Two AA cells lie side by side in a toy handset, pointing opposite ways. This part joins them electrically at the tail and presses both toward the head.

- Datum: the corner where the shell's ceiling meets its tail wall.
- The cell axes are 7.6 mm below the ceiling and 7.7 mm to either side of the middle. Their far ends rest 54 mm from the tail wall, and cells are 49.5 to 50.5 mm long.
- One cell shows its pip. The other shows a minus pole that may be only 7 mm across and sunk 0.5 mm.
- The tail wall is flat and 20.4 mm wide. Beyond each end is a jaw 3 mm high, the two 26 mm apart, with their tail-side faces 0.05 mm in front of the wall's plane. Two stops as high as the jaws, 28.2 mm apart, keep the part from shifting sideways. The cover's floor is 15.5 mm below the ceiling.
- Children change the cells from below, so the cells must slide in and out freely.
- Up to 0.8 A flows. Make 50,000 a year.

The gap behind a cell varies from 3.5 to 4.5 mm, too short for a straight leaf but enough for a folded one. I stamp the part from 0.2 mm stainless spring strip. Two tongues 10 mm wide run down the wall, fold back through 170 degrees and rise to the cells. They are bent open 16 degrees further than they sit, and I expect 2 to 5 N over the range of cell lengths, to be tested.

A bar 28 mm wide joins the tongues and carries the current. It slips between wall and jaws without a screw. The jaws leave too little room for a flat strip, so they bow its ends 0.15 mm and grip it, with about 1 N against sliding down.

Each tongue narrows to a nose 3.5 mm wide that can enter a sunk 7 mm pole. Its lip is bent back, so a cell slides out past it instead of catching.

The grip alone is too weak for a cell with a sunk pole. Its rim leaves over the lip's slope, 40 degrees from the wall; with 3.5 N on the nose and a friction of 0.2 it pulls the spring down with 3.5 x tan(40 + 11 degrees), about 4 N. Jaws and wall together hold about 2 N, so by grip alone the spring would come out with the cell. Each end of the bar therefore has a tooth in its top 3 mm, 0.4 mm proud, sloped above and square below, that bites 0.3 mm into the stop beside it. The longest cells press with 5 N and pull with about 6 N, 4 N more than the grip, and the tooth nearer the cell takes about three quarters of that, 3 N. Its edge bears on 0.3 x 0.2 mm of the shell's ABS, which takes about 80 MPa where it is hemmed in: 5 N. The groove that a tooth ploughs closes only partly behind it, so a pull test on moulded shells must confirm this. The tool that pushes the spring in holds the bar flat to the wall, or the thin strip would bow instead of biting.

The model, in CadQuery:

```python
"""Cell spring. Joins the two cells at the tail; about the corner between the body's ceiling and its tail wall. Drawn as it sits behind cells of 50.3 mm, not as it is bent, and with the bar flat."""

import math
import cadquery as cq

HAND_WALL = 1.5
HAND_BACK = 18.5
CELL_L = 50.3
CELL_X = 22
CELL_Y = 7.7
TAIL_WALL_X = 76
CONTACT_CORNER = 0.4
SPRING_T, SPRING_R, SPRING_FOLD, SPRING_FOLD_Z = 0.2, 1, 170, 3.1
SPRING_W, SPRING_TONGUE_W, SPRING_BAR_Z = 28, 10, 11  # a tongue presses with 2 N on the shortest R6 cell and 5 N on the longest
SPRING_NOSE_W, SPRING_TAPER_L, SPRING_LIP, SPRING_LIP_L = 3.5, 5, 50, 1.2
SPRING_TOOTH, SPRING_TOOTH_TOP, SPRING_TOOTH_EDGE = 0.4, 0.5, 1.5  # how far a tooth stands out, and where it starts and ends below the ceiling


def sin(angle):
    return math.sin(math.radians(angle))


def cos(angle):
    return math.cos(math.radians(angle))


BACK_CEILING = HAND_BACK - HAND_WALL
SPRING_FOLD_X = TAIL_WALL_X - SPRING_T - SPRING_R
SPRING_TONGUE_L = (SPRING_FOLD_X - SPRING_R - SPRING_T - CELL_X - CELL_L) / sin(SPRING_FOLD)


def bent_section(start, heading, thickness, moves):
    """A strip seen along y. One face starts at (x, z) and the metal lies to its right; a move is a length, or (angle to the left, inner radius)."""
    section = cq.Workplane("XZ").moveTo(*start)
    back = [(-move[0], move[1]) if isinstance(move, tuple) else move for move in reversed(moves)]
    # Out along one face and back along the other, with the metal always to the right
    for face in (moves, back):
        for move in face:
            if isinstance(move, tuple):
                angle, radius = move
                if angle < 0:
                    radius += thickness
                chord, along = 2 * radius * sin(abs(angle) / 2), heading + angle / 2
                section = section.tangentArcPoint((chord * cos(along), chord * sin(along)), relative=True)
                heading += angle
            else:
                section = section.polarLine(move, heading)
        if face is moves:
            section = section.polarLine(thickness, heading - 90)
            heading -= 180
    return section.close()


def spring_tongue():
    """One tongue of the cell spring: back, fold, tapered arm, nose and lip."""
    outside = SPRING_R + SPRING_T
    root = (outside * (cos(SPRING_FOLD) - 1), 0, SPRING_FOLD_Z - BACK_CEILING - outside * sin(SPRING_FOLD))
    arm = cq.Plane(origin=root, xDir=(-sin(SPRING_FOLD), 0, -cos(SPRING_FOLD)), normal=(-cos(SPRING_FOLD), 0, sin(SPRING_FOLD)))
    moves = [SPRING_BAR_Z - SPRING_FOLD_Z, (-SPRING_FOLD, SPRING_R), SPRING_TONGUE_L, (-SPRING_LIP, SPRING_R), SPRING_LIP_L]
    strip = bent_section((0, SPRING_BAR_Z - BACK_CEILING), -90, SPRING_T, moves).extrude(SPRING_TONGUE_W / 2, both=True)
    taper = (
        cq.Workplane(arm)
        .polyline([(0, SPRING_TONGUE_W / 2), (SPRING_TAPER_L, SPRING_NOSE_W / 2), (2 * SPRING_TONGUE_L, SPRING_NOSE_W / 2),
                   (2 * SPRING_TONGUE_L, SPRING_TONGUE_W), (0, SPRING_TONGUE_W)])
        .close()
        .extrude(2 * SPRING_R, both=True)
    )
    return strip.cut(taper).cut(taper.mirror("XZ"))


bar = SPRING_BAR_Z - BACK_CEILING
spring = (
    cq.Workplane("YZ")
    .center(0, bar / 2)
    .rect(SPRING_W, -bar)
    .extrude(-SPRING_T)
    .edges("|X")
    .fillet(CONTACT_CORNER)
)
# The ends of this band are the teeth, which bite into the stops: sloped above, square below
teeth = (
    cq.Workplane("YZ")
    .polyline([(-SPRING_W / 2 - SPRING_TOOTH, -SPRING_TOOTH_EDGE), (SPRING_W / 2 + SPRING_TOOTH, -SPRING_TOOTH_EDGE),
               (SPRING_W / 2, -SPRING_TOOTH_TOP), (-SPRING_W / 2, -SPRING_TOOTH_TOP)])
    .close()
    .extrude(-SPRING_T)
)
tongue = spring_tongue()
spring = (
    spring.union(teeth)
    .union(tongue.translate((0, -CELL_Y, 0)))
    .union(tongue.translate((0, CELL_Y, 0)))
)

result = spring
```
